Needed: the back half of a toy robot's base. Datum: the ground and the upright axis, y to the back.

- The front half ends at y = 0. A lower band, 51.3 in half width, runs there from height 12.5 to 17.3. Above it the half widths are 49 at 21.6, 40 at 30.3 and 25 at 35.5, then a column of four round beads, 21.6 at their crests, 6.7 apart, the top one at 60.8. Its wall is 2.6 in the skirt, and the column is hollow to a half width of 17.5. A 1.5 mm lip runs on the inner side from 19.3 to 60.
- The front's bosses are 5.4 across with 2.1 pilots for 2.6 x 8 tapping screws. They end at (±11, y 1, height 55) and (±38.5, y -7, height 22.7).
- An oval floor, 98.4 x 70 with a 1.2 mm edge, lies with its underside at 14.3.
- On top, the torso turns on a flat seat, 22 across at height 63.8, and snaps over a peg, half of both on each part. The peg is 13 across and rises 7.4 from height 64, with eight flats 11.8 apart from 2.8 to 4.4 up.
- Children mustn't reach the screws. Expect drops from a table.

I carry the front's outline round the back as an oval about 0.7 times as deep as it is wide, in ABS with the same 2.6 mm skirt wall. It moulds with a straight pull to the back. A rebate takes the front's lip with 0.15 mm play, and a groove in the lower band takes the floor's edge.

The screws settle the inside. Each boss tip enters a socket 1 mm deep, which locates the halves. Behind it, 2 mm of plastic lies under the screw head, so 6 mm of an 8 mm screw bites in the boss. The head sits at the bottom of a 5.6 mm well, too narrow for a finger. Pins in the mould form the wells along the pull, so no slide is needed. A rib ties each well to the side wall.

The half peg stays short and stiff. With the front's half it leaves a 1.2 mm slit on the seam.

CAD program (CadQuery, mm):

```python
"""Base back."""

from math import cos, pi, radians, sin, tan
import cadquery as cq

wall = 2
skin = 1.5
draft = 1  # degrees
fine_draft = 0.7  # degrees, in bores and on the ends of shells
rib = 1.2
lip_height, lip_play = 1.5, 0.15  # step joint between two half shells
floor_thickness, groove_depth, groove_play = 1.2, 1.5, 0.2  # a floor's edge lies in a groove of both halves
reach = 300  # longer than any piece
peg_d, peg_height, peg_bore_d, peg_slit = 13, 7.4, 8.6, 1.2
peg_neck, peg_sides, peg_flats = (2.8, 4.4), 8, 11.8  # an octagon under the bead: the torso clicks round at about 0.03 N m
waist_click = 360 / peg_sides  # degrees
peg_ramp, peg_nose = 40, 30  # degrees from the axis, under and over the bead
waist_socket_d = 18
thrust_d, thrust_height, thrust_pad = 22, 0.5, 0.2  # the flat seat on which the torso turns: its height, and the torso's share of it
screw_hole_d = 2.9
screw_boss_d = 5.4
well_d, well_bore_d, spigot_height, boss_reach = 8, 5.6, 1, 44
base_fullness = 0.075  # how far its oval stands outside an ellipse on the diagonals, to house the front wheels
base_ratio, column_ratio = 0.718, 0.7  # depth to width
skirt_outline = [(50.3, 16.8), (49, 21.6), (47.1, 24.8), (44.3, 27.6), (40, 30.3), (35.2, 32.5), (30, 34.2), (25, 35.5), (15, 37.2)]
base_floor_size, base_floor_z = (49.2, 35), 14.3  # half width and half depth
base_wall = 2.6
base_band_z, base_band_height, base_band_wall = 12.5, 4.8, 2.1
base_band_upper = [(0.2, 0.6), (-1.5, 0.3)]  # it runs into the skirt
waist_z = 64
bead_count, bead_pitch, top_bead_z = 4, 6.7, 60.8
bead_crest, bead_shoulder, bead_valley = 21.6, 20.8, 19.4  # half widths
column_room = (17.5, 11.7)  # half width and half depth
base_screws = [(11, 0, 55, 0), (38.5, -8, 22.7, 35)]  # x each side, y of the joint, z, angle of the rib


def slope(angle):
    return tan(radians(angle))


def turned(points, rounds=()):
    """A body of revolution about Z through points (radius, z); rounds: (number of the point, radius of its fillet)."""
    profile = cq.Sketch().polygon([*points, points[0]])
    for corner, radius in rounds:
        profile = profile.reset().vertices(cq.selectors.NearestToPointSelector((*points[corner], 0))).fillet(radius)
    return cq.Workplane("XZ").placeSketch(profile.reset()).revolve(360, (0, 0, 0), (0, 1, 0))


def pin(d, z0, z1, angle=draft):
    """A drafted round about Z: d across at z0, and wider by the angle toward z1."""
    return turned([(0, z0), (d / 2, z0), (d / 2 + abs(z1 - z0) * slope(angle), z1), (0, z1)])


def facing_front(x, y, z, angle=0):
    """A place whose Z points to the front."""
    return cq.Location((x, y, z), (1, 0, 0), 90) * cq.Location((0, 0, 0), (0, 0, 1), angle)


def oval(half_width, half_depth, fullness=0, z=0):
    """A closed oval that starts at the back: an ellipse, made squarer by its fullness."""

    def point(k):
        t = pi / 2 + 2 * pi * k / 16
        return cq.Vector(half_width * cos(t), half_depth * sin(t), 0) * (1 + fullness * sin(2 * t) ** 2)

    ways = [(point(k + 0.01) - point(k - 0.01)) * (1 / 0.02) for k in range(16)]
    line = cq.Edge.makeSpline([point(k) for k in range(16)], ways, periodic=True, parameters=list(range(17)), scale=False)
    return cq.Wire.assembleEdges([line]).moved(cq.Location((0, 0, z)))


def oval_loft(outline, ratio, inset=0, fullness=0, count=14):
    """Ovals lofted through an outline of (half width, z), ratio as deep as wide, and inset under that skin."""
    curve = cq.Edge.makeSpline([cq.Vector(x, z, 0) for x, z in outline])
    ovals = []
    for k in range(count):
        point, way = curve.positionAt(k / (count - 1)), curve.tangentAt(k / (count - 1))
        ovals.append(oval(point.x - inset * way.y, point.x * ratio - inset * way.y, fullness, point.y + inset * way.x))
    return cq.Workplane(obj=cq.Solid.makeLoft(ovals))


def drafted_slab(z0, z1):
    """All between two heights, whose faces lean in from the seam toward front and back."""
    fall = reach / 4 * slope(fine_draft)
    return (
        cq.Workplane("YZ")
        .polyline([(0, z0), (reach / 4, z0 + fall), (reach / 4, z1 - fall), (0, z1), (-reach / 4, z1 - fall), (-reach / 4, z0 + fall)])
        .close()
        .extrude(reach / 2, both=True)
    )


def band(floor_size, fullness, floor_z, z0, height, outside, rounding, upper):
    """The band round a shell's lower edge, with the groove that holds its floor. Its section is measured from the floor's edge; upper is the part above the groove."""
    floor_top, flare = floor_z + floor_thickness, 0.15
    groove = [(-groove_depth, floor_top + flare), (groove_play, floor_top), (groove_play, floor_z - groove_play), (-groove_depth, floor_z - groove_play - flare)]
    points = [(outside, z0), (outside, z0 + height), *[(r, z0 + height + z) for r, z in upper], *groove, (-groove_depth, z0 + 2 * flare)]
    profile = cq.Sketch().polygon([*points, points[0]]).vertices(">X").fillet(rounding).reset()
    return (
        cq.Workplane("YZ", origin=(0, floor_size[1], 0))
        .placeSketch(profile)
        .sweep(oval(*floor_size, fullness), transition="transformed")
    )


def boss_rib(start, end):
    """The rib from a screw boss to the side wall, along X; it thickens toward its end."""
    foot = rib / 2 + abs(end - start) * slope(fine_draft)
    return cq.Workplane("YZ").polyline([(-rib / 2, start), (rib / 2, start), (foot, end), (-foot, end)]).close().extrude(14)


def base_body(inset=0):
    """Skirt and column; under the skin the column is plain."""
    skirt = oval_loft(skirt_outline, base_ratio, inset, base_fullness, 18)
    if inset:
        size = [half + wall * (1 - inset / base_wall) for half in column_room]
        foot = oval(*size, z=top_bead_z - bead_count * bead_pitch - 2)
        column = cq.Workplane(obj=cq.Solid.extrudeLinear(foot, [], cq.Vector(0, 0, reach / 4)))
    else:
        beads = [top_bead_z - k * bead_pitch for k in reversed(range(bead_count))]
        waves = [point for z in beads for point in ((bead_valley, z - bead_pitch / 2), (bead_shoulder, z - 1.9), (bead_crest, z), (bead_shoulder, z + 1.9))]
        column = oval_loft([(bead_valley - 1, waves[0][1] - 3), (bead_valley - 0.3, waves[0][1] - 1.2), *waves, (bead_valley - 2, waist_z + 0.5)], column_ratio, count=48)
    return skirt.union(column).intersect(drafted_slab(0, waist_z - thrust_height - inset))


base_lip = (base_band_z + base_band_height + 2, waist_z - 4)


def waist_peg():
    """The flat seat and the slit peg, from the torso's underside: root land, octagonal neck, bead and nose."""
    peg, neck, nose = peg_d / 2, peg_flats / 2, peg_flats / 2 - 0.1
    groove, bead = neck - 0.3, peg_neck[1] + (peg - neck) / slope(peg_ramp)
    post = turned(
        [
            (0, -1),
            (thrust_d / 2, -1),
            (thrust_d / 2, -thrust_pad),
            (waist_socket_d / 2, -thrust_pad),
            (peg, -thrust_pad / 2),
            (peg, peg_neck[0]),
            (groove, peg_neck[0] + peg - groove),
            (groove, peg_neck[1] - (neck - groove) / slope(peg_ramp)),
            (peg, bead),
            (peg, peg_height - (peg - nose) / slope(peg_nose)),
            (nose, peg_height),
            (peg_bore_d / 2, peg_height - 0.03),
            (peg_bore_d / 2, 0.1),
            (0, 0),
        ],
        [(4, 0.5), (10, 0.3), (11, 0.3), (12, 0.6)],
    )
    octagon = (
        cq.Workplane("XY", origin=(0, 0, peg_neck[0]))
        .polygon(peg_sides, peg_flats / cos(pi / peg_sides))
        .circle(groove - 0.3)
        .extrude(bead - peg_neck[0])
        .rotate((0, 0, 0), (0, 0, 1), waist_click / 2)
    )
    slit = cq.Workplane("YZ").center(0, peg_height + 0.8).slot2D(2 * peg_height, peg_slit, 90).extrude(peg_d, both=True)
    return post.union(octagon).cut(slit)


def base_shell():
    """Both halves as one: skirt, beaded column, band, and the peg that snaps into the torso; its slit lies on the seam."""
    return (
        base_body()
        .cut(base_body(base_wall))
        .union(band(base_floor_size, base_fullness, base_floor_z, base_band_z, base_band_height, base_band_wall, 0.7, base_band_upper))
        .union(waist_peg().translate((0, 0, waist_z)))
    )


def back_half(whole):
    """The back of the hollow base. Between the heights of base_lip the front's lip lies in a rebate of the back."""
    lip = (
        cq.Workplane("XY", origin=(0, 0, sum(base_lip) / 2))
        .box(reach, 2 * (lip_height + lip_play), base_lip[1] - base_lip[0] + 2 * lip_play)
        .intersect(base_body(base_wall / 2 - lip_play / 2))
    )
    front = cq.Workplane("XY").box(reach, reach, reach).translate((0, -reach / 2, 0))
    return whole.cut(lip.union(front))


# Each screw's place where boss and well meet, with Z to the front and X along its rib
places = [facing_front(side * x, y, z, angle if side > 0 else 180 - angle) for x, y, z, angle in base_screws for side in (-1, 1)]

wells = cq.Workplane("XY")
for place in places:
    joint_y = place.toTuple()[0][1]
    well = pin(well_d, 0, -boss_reach, fine_draft).union(boss_rib(joint_y - lip_height - 1, -boss_reach))
    wells = wells.union(cq.Workplane(obj=well.val().moved(place)))
wells = wells.intersect(base_body(skin / 2))

hole = (
    pin(well_bore_d, -spigot_height - wall, -boss_reach, fine_draft)
    .union(pin(screw_hole_d, -spigot_height - wall, 0))
    .union(pin(screw_boss_d + 2 * lip_play, -spigot_height, 1, 5))
)

half = back_half(base_shell()).union(wells)
for place in places:
    half = half.cut(cq.Workplane(obj=hole.val().moved(place)))

result = half
```
